- Purpose: a ring that the owner turns by hand to steer a pool robot's water jet. It carries the outlet's flap.
- Datum: the jet's axis, at the ring's rear plane; forward is positive.
- It turns on a fixed collar of 31 mm radius. The collar has a flange of 32.35 radius from 4.6 to 7.1 forward, bevelled at 20° over its rear 0.5 mm, down to 32.17. An O-ring 62 x 1.5 lies on the collar behind that flange.
- Flap: seats 11.1 forward. Its arms are 28.6 wide overall and swing on a 2.5 mm pin, 27 forward and 33.5 below the axis. A second 2.5 mm pin lies 20 forward and 35 below. Both pins are knurled at one end.
- Travel: 40° each way, against two fixed ribs just behind the datum. Their lower edges lie 15° below horizontal, at 27 to 32 radius.
- It must stay where it is set, yet turn with about 0.3 N m, and show its angle on a scale behind it.
- Sun, chlorine; 40,000 a year.

Holding its setting and turning by finger pull against each other. An O-ring squeezed all round would grip too hard, so the bore clears it except at three flats. There the gap is 1.16 mm for a 1.5 mm cord, a squeeze of 23%. Each flat starts with a 20° ramp with a rounded edge, so that it doesn't shave the rubber during assembly.

A lip 2.4 mm thick at the rear, 31.2 in radius, runs on the collar and traps the ring behind the O-ring and flange.

Two cheeks, 3 mm thick and 29 apart, reach forward to the pins. Their holes are 2.45 mm, so the pins press in.

A tab 3 mm deep at the rear spans 70° at the bottom. It meets a rib after 40° either way. A pointer on top reaches 41 mm from the axis.

I mould it in ASA for the sun. Only the pin holes need slides.

The part in FreeCAD (millimetres):

```python
"""Outlet ring. Z runs forward along the jet's axis, Y is up; the datum, the ring's rear plane, lies at Z = 126."""

import math
import FreeCAD as App
import Part
from FreeCAD import Vector

DRAFT = 0.7
RING_FROM, RING_TO, RING_R, RING_BORE, COLLAR_OUT, POINTER_R = 126, 137, 34.2, 32.55, 31, 41
RING_RANGE = 40
FLAP_PIN = (153, -33.5)
GUIDE_PIN = (146, -35)
FLAP_PIN_D = 2.5
GUIDE_PIN_D = 2.5
CHEEK_IN = 14.5
CHEEK_OUT = 17.5

X, Y, Z = Vector(1, 0, 0), Vector(0, 1, 0), Vector(0, 0, 1)
ORIGIN = Vector(0, 0, 0)


def lean(height, angle=DRAFT):
    return abs(height) * math.tan(math.radians(angle))


def outline(points, across, up):
    """A face through corners (u, v), or (u, v, radius) where they are rounded."""
    spots = [across * p[0] + up * p[1] for p in points]
    ends, arcs = [], []
    for k, p in enumerate(points):
        spot = spots[k]
        radius = p[2] if len(p) > 2 else 0
        if not radius:
            ends.append((spot, spot))
            arcs.append(None)
            continue
        back = (spots[k - 1] - spot).normalize()
        on = (spots[(k + 1) % len(spots)] - spot).normalize()
        half = back.getAngle(on) / 2
        a = spot + back * (radius / math.tan(half))
        b = spot + on * (radius / math.tan(half))
        middle = spot + (back + on).normalize() * (radius / math.sin(half) - radius)
        ends.append((a, b))
        arcs.append(Part.Arc(a, middle, b).toShape())
    edges = []
    for k, arc in enumerate(arcs):
        if arc:
            edges.append(arc)
        edges.append(Part.LineSegment(ends[k][1], ends[(k + 1) % len(ends)][0]).toShape())
    return Part.Face(Part.Wire(edges))


def oblong(x0, x1, y0, y1, z):
    return Part.makePolygon([Vector(x0, y0, z), Vector(x1, y0, z), Vector(x1, y1, z), Vector(x0, y1, z), Vector(x0, y0, z)])


def prism(x0, x1, y0, y1, start, end, draft=DRAFT):
    """An oblong at start, extruded to end; it narrows by the draft."""
    by = lean(end - start, draft)
    return Part.makeLoft([oblong(x0, x1, y0, y1, start), oblong(x0 + by, x1 - by, y0 + by, y1 - by, end)], True, True)


LIP_TO, FLANGE_FROM = RING_FROM + 2.4, RING_FROM + 4.6
BRAKE_PADS = 3
BRAKE_PAD_R = 32.15
BRAKE_PAD_TO = FLANGE_FROM - 0.6
RAMP_ANGLE = 20
RAMP_EDGE_R = 0.3
BRAKE_RAMP = 1.5


def pin_holes(flap_d, guide_d, half):
    return [Part.makeCylinder(d / 2, 2 * half, Vector(-half, height, station), X)
            for d, (station, height) in ((flap_d, FLAP_PIN), (guide_d, GUIDE_PIN))]


nose = FLAP_PIN[0] + 3.5
side = outline([(RING_FROM, -20), (RING_TO - 0.2, -20), (RING_TO - 0.2, -30.2), (nose, -30.5, 2.8), (nose, -37.1, 2.8), (RING_FROM, -37.6)],
               Z, Y)
cheek = prism(CHEEK_IN, CHEEK_OUT, -37.5, -26, RING_FROM, nose, 0.5)
cheek = cheek.common(side.translated(Vector(-20, 0, 0)).extrude(Vector(40, 0, 0)))

height = RING_TO - RING_FROM
part = Part.makeCone(RING_R, RING_R - lean(height, 0.6), height, Vector(0, 0, RING_FROM))
pointer = prism(-1.4, 1.4, 30, POINTER_R, RING_FROM, RING_TO - 0.5)
part = part.multiFuse([cheek, cheek.mirror(ORIGIN, X), pointer]).removeSplitter()

part = part.cut(Part.makeCylinder(COLLAR_OUT + 0.2, LIP_TO - RING_FROM, Vector(0, 0, RING_FROM)))
part = part.cut(Part.makeCone(RING_BORE, RING_BORE + 0.2, RING_TO - LIP_TO, Vector(0, 0, LIP_TO)))

crest = BRAKE_PAD_R + 0.02
foot = crest + lean(BRAKE_RAMP, RAMP_ANGLE)
pad = outline([(BRAKE_PAD_R, LIP_TO), (crest, BRAKE_PAD_TO, RAMP_EDGE_R), (foot, BRAKE_PAD_TO + BRAKE_RAMP), (foot, LIP_TO)], X, Z)
pad = pad.translated(Vector(0, -6, 0)).extrude(Vector(0, 12, 0))
# only these flats squeeze the O-ring, so that a finger turns the ring with 0.3 N m
pads = [pad.rotated(ORIGIN, Z, 90 + k * 360 / BRAKE_PADS) for k in range(BRAKE_PADS)]
part = part.multiFuse(pads).removeSplitter()

sweep_angle = 2 * (90 - 15 - RING_RANGE)  # the stop meets the two fixed ribs, 15 deg below horizontal
stop = Part.makeCylinder(RING_R - 0.4, 3, Vector(0, 0, RING_FROM - 3), Z, sweep_angle)
stop = stop.rotated(ORIGIN, Z, -90 - sweep_angle / 2)
stop = stop.cut(Part.makeCylinder(COLLAR_OUT + 0.2, 3, Vector(0, 0, RING_FROM - 3)))
part = part.fuse(stop).removeSplitter()

for hole in pin_holes(FLAP_PIN_D - 0.05, GUIDE_PIN_D - 0.05, 20):
    part = part.cut(hole)

result = part.removeSplitter()
Part.show(result)
```
